Six metal sleeves and pillars, each 12 mm in diameter, pass through the plastic floor of an outdoor robot. Every one needs a seal on the underside: 240 a year.

The floor is formed, so its thickness varies from 3.5 to 4.75 mm. Round each sleeve or pillar a flat surface lies 8 mm below the floor's inner face: either a 24 mm washer or a plastic block. The seal fills what remains between floor and surface. Floor holes are up to 12.5 mm wide.

The metal takes the screw's clamping force; the seal must not hold the joint open. It meets jets from below and −30 to +40 °C.

The gap is 8 mm less the floor: 3.25 to 4.5 mm. A ring that suits both ends of that range must be thick and easily squeezed, so I cut it from 6 mm foam: soft closed-cell EPDM, as open cells would let the jets through. It loses 1.5 mm under a thin floor and 2.75 mm under a thick one, or 25 to 46%. Solid rubber squeezed that far could keep the screw from seating on metal.

The hole is 11.6 mm, so the ring grips the 12 mm sleeve and stays put during assembly. The outside is 24 mm, the size of the washer, which backs it fully. It overlaps the floor by almost 6 mm round the widest hole.

Cut by laser from sheet, it needs no die.

The part in CadQuery (millimetres):

```python
"""Pillar seal."""

import cadquery as cq

SLEEVE_D = {"Bracket sleeve": 20, "Tub sleeve": 12}
FLOOR_RING_T = 6
PILLAR_D = SLEEVE_D["Tub sleeve"]


def washer_flat(outer, inner):
    return cq.Workplane("XY").circle(outer / 2).circle(inner / 2)


def floor_ring_flat(d):
    return washer_flat(d + 12, d - 0.4)


flat = floor_ring_flat(PILLAR_D)
thickness = FLOOR_RING_T

result = flat.extrude(thickness)
```
